Please design the socket-end wall of our outdoor vacuum circuit breaker's box. It closes the hood and stands the breaker on its crossarm. Heights are from the crossarm, depths from the hood's middle.

- **Hood:** 3 mm stainless 304, 230 mm deep, top at 215, outer corners R6. Its front steps out 7 mm between heights 75 and 62. It butts tightly against your inner face.
- **Crossarm:** two M12 bolts 174 mm apart, 18 mm outside your outer face. Their middle lies 3.5 mm in front of the hood's.
- **Control socket:** its seat's 34 mm spigot passes through 8 mm in front of the middle, 76 high.
- **Carrying handle:** two 16 mm sleeves on the outer face, 196 high, 66 to 98 mm each side of the middle.

This end carries at most half of 128 kg, plus jumper pull. IP54, -40 to +40 °C, ten years without a visit. 2,000 a year.

Wall and foot are one piece of 3 mm stainless 304, cut by laser and folded once, so no weld lies between the box's wall and its bolts. The steel matches the hood it is welded to and needs no paint for ten years outdoors.

The foot reaches 30 mm out. Half the weight is 128 x 9.81 / 2 = 628 N. Taken at the bolts and spread over the 237 mm fold, that gives 628 N x 18 mm / 355 mm³ = 32 MPa. The jumpers' tipping pull comes on top and is to be tested.

The slots are 14 x 22 mm, long across the arm, so an M12 bolt can shift 5 mm each way there.

The front edge follows the hood's step, which leaves an outside seam to weld and polish. Above height 95 the rear edge stands 4 mm behind the hood. The socket's hole is 34.2 mm, 0.1 mm clear all round its spigot.

CAD program (FreeCAD, mm):

```python
"""Left end."""

import math

import FreeCAD as App
import Part
from FreeCAD import Vector

CUT_PLAY = 0.2
BOX_W = 230
BOX_TOP = 215
SHEET = 3
FRONT = -BOX_W / 2
BACK = BOX_W / 2
SKIRT_OUT = 7
SKIRT_TOP = 75
SKIRT_KNEE = 62
END_LIP, END_LIP_Z = 4, 95  # the end plates stand out behind the hood, down to a step
FOOT, FOOT_SLOT, FOOT_SLOT_OUT, FOOT_SLOT_PITCH = 30, (22, 14), 18, 174  # M12 bolts to the crossarm
RIM_MID = -SKIRT_OUT / 2
SOCKET_AT = (-8, 76)
WELL_D = 34


def outline(points):
    """A polygon; a corner with a third number is rounded by it."""
    corners = [Vector(p[0], p[1], 0) for p in points]
    arcs = []
    for i, p in enumerate(points):
        corner = corners[i]
        if len(p) > 2:
            radius = p[2]
            back = (corners[i - 1] - corner).normalize()
            ahead = (corners[(i + 1) % len(corners)] - corner).normalize()
            half = back.getAngle(ahead) / 2
            reach = radius / math.tan(half)
            middle = corner + (back + ahead).normalize() * (radius / math.sin(half) - radius)
            arcs.append((corner + back * reach, middle, corner + ahead * reach))
        else:
            arcs.append((corner, None, corner))
    edges = []
    for i, (start, middle, end) in enumerate(arcs):
        edges.append(Part.LineSegment(arcs[i - 1][2], start).toShape())
        if middle is not None:
            edges.append(Part.Arc(start, middle, end).toShape())
    return Part.Face(Part.Wire(edges))


def foot_slot(x, y):
    length, width = FOOT_SLOT
    r = width / 2
    h = length / 2 - r
    wire = Part.Wire([
        Part.LineSegment(Vector(x + r, y - h, 0), Vector(x + r, y + h, 0)).toShape(),
        Part.Arc(Vector(x + r, y + h, 0), Vector(x, y + h + r, 0), Vector(x - r, y + h, 0)).toShape(),
        Part.LineSegment(Vector(x - r, y + h, 0), Vector(x - r, y - h, 0)).toShape(),
        Part.Arc(Vector(x - r, y - h, 0), Vector(x, y - h - r, 0), Vector(x + r, y - h, 0)).toShape(),
    ])
    return Part.Face(wire).extrude(Vector(0, 0, SHEET))


# the bent sheet, its section in XZ
section = outline([(SHEET, BOX_TOP), (SHEET, 0, 2 * SHEET), (-FOOT, 0), (-FOOT, SHEET), (0, SHEET, SHEET), (0, BOX_TOP)])
section.Placement = App.Placement(Vector(0, -BOX_W, 0), App.Rotation(Vector(1, 0, 0), 90))
end = section.extrude(Vector(0, 2 * BOX_W, 0))

# trimmed to the face, drawn in YZ
skirt = FRONT - SKIRT_OUT
face = outline([(BACK, -1), (BACK, END_LIP_Z), (BACK + END_LIP, END_LIP_Z, 1), (BACK + END_LIP, BOX_TOP, SHEET), (FRONT, BOX_TOP, 2 * SHEET), (FRONT, SKIRT_TOP), (skirt, SKIRT_KNEE), (skirt, -1)])
face.Placement = App.Placement(Vector(-2 * FOOT, 0, 0), App.Rotation(Vector(1, 1, 1), 120))
end = end.common(face.extrude(Vector(4 * FOOT, 0, 0)))

for side in (-1, 1):
    end = end.cut(foot_slot(-FOOT_SLOT_OUT, RIM_MID + side * FOOT_SLOT_PITCH / 2))

end = end.cut(Part.makeCylinder((WELL_D + CUT_PLAY) / 2, SHEET, Vector(0, *SOCKET_AT), Vector(1, 0, 0)))

result = end.removeSplitter()
Part.show(result)
```
